- Needed: a finger grip for the vent screw of a vacuum pump.
- Datum: the screw's sealing shoulder, positive outward along its axis.
- The screw is stainless. Its head is 17 mm across, knurled, and runs from 0 to 11 mm.
- The pump's curved collar rises to 1 mm round the screw. The knob must never rub on it, and air must be able to reach the shoulder.
- Load: up to 1 N m by hand, both ways, with dry or gloved fingers. The knob must not slip or come off the head.
- Surroundings: room air. A flange 77 mm away is baked at 120 °C at times.
- 1,500 a year.

Fingers need more diameter than the 17 mm head offers, and a grip that cannot work loose. The knob is moulded straight over the knurl in PA6-GF30, which stays stiff when warm. There is no joint to glue or screw. But the mould has to close on the head at 4 mm, and with the knurl running down to the shoulder it cannot seal there: plastic would run along the grooves toward the sealing face. So the screw's designer is asked to leave the head plain from 0 to 4.5 mm and to knurl it only from there to its end; no knob can be moulded before that is done. The mould then closes on smooth steel, 0.5 mm short of the first groove. The model cuts the head out as a smooth cylinder, as the plastic takes the knurl's form from the head itself. At 1 N m the knurl then sees 1/0.0085 = 118 N, spread over 6.5 mm of length.

The knob is 24 mm across and 10 mm long. It starts 4 mm above the shoulder, which leaves 3 mm over the collar for clearance and air.

Twelve flutes, 0.8 mm deep, give gloved fingers a hold. The plastic is 2.6 to 3.5 mm thick round the head and 3 mm over its end, even enough to cool without deep sinks. Rim and flutes have 1° of draft toward the outer end, so the cavity pulls off straight. The outer edge is rounded by 1.5 mm for the hand.

The model, in CadQuery:

```python
"""Vent knob."""

import cadquery as cq

EDGE = 0.5  # usual chamfer
STEM_D = 17  # to be plain up to 4.5, where the mould seals on it, and knurled from there; drawn smooth
STEM_L = 11
KNOB_D, KNOB_Z, KNOB_L, FLUTES, FLUTE_D, FLUTE_DEPTH = 24, 4, 10, 12, 3, 0.8

knob = (
    cq.Workplane("XY", origin=(0, 0, KNOB_Z))
    .circle(KNOB_D / 2)
    .extrude(KNOB_L, taper=1)
    .faces(">Z")
    .edges()
    .fillet(1.5)
)

flutes = (
    cq.Workplane("XY", origin=(0, 0, KNOB_Z))
    .polarArray((KNOB_D + FLUTE_D) / 2 - FLUTE_DEPTH, 180 / FLUTES, 360, FLUTES)
    .circle(FLUTE_D / 2)
    .extrude(KNOB_L, taper=-1)
)

stem = (
    cq.Workplane("XY")
    .circle(STEM_D / 2)
    .extrude(STEM_L)
    .faces(">Z")
    .edges()
    .chamfer(EDGE)
)

result = knob.cut(flutes).cut(stem)
```
